Each planet in the fast stage of a small reducer runs on loose needles round a pin, at up to 2,250 rpm. At both ends of the planet a washer must keep the needles in and the planet off the carrier.

- Pin: 3.99 mm where the washer sits.
- Needles: 1.5 mm, in a 7 mm planet bore.
- Planet: 5.9 mm wide; its tooth roots lie on a 10.5 mm circle.
- The carrier leaves 6.65 mm for the planet and two washers, of which about 0.15 mm should remain as end play.
- The sun's tooth tips come within 5.4 mm of the pin's axis.
- Straight teeth, so only light end thrust; greased for life.

Six go into every reducer, which makes 9,000 a year.

The room sets the thickness: (6.65 − 5.9 − 0.15) / 2 = 0.3 mm. The needle ends and the planet's hard face rub on the washer, so it is spring steel. At 9,000 a year a plain ring in strip of that thickness is best stamped.

The bore is 4.15 mm. That lets the washer turn freely on the pin, and the gap is far too small for a 1.5 mm needle to escape.

The outside is 9.5 mm. It covers the 7 mm needle bore and overlaps its edge by 1.25 mm all round. It also stays inside the 10.5 mm root circle, so it does not reach into the mesh, and passes the sun's tips with about 0.6 mm to spare.

The model, in CadQuery:

```python
"""First planet washer."""

import cadquery as cq

PIN = 4
WASHER_T, WASHER_PLAY = 0.3, 0.15
bore = PIN + WASHER_PLAY
outside = 9.5
thick = WASHER_T

result = cq.Workplane("XY").circle(outside / 2).circle(bore / 2).extrude(thick)
```
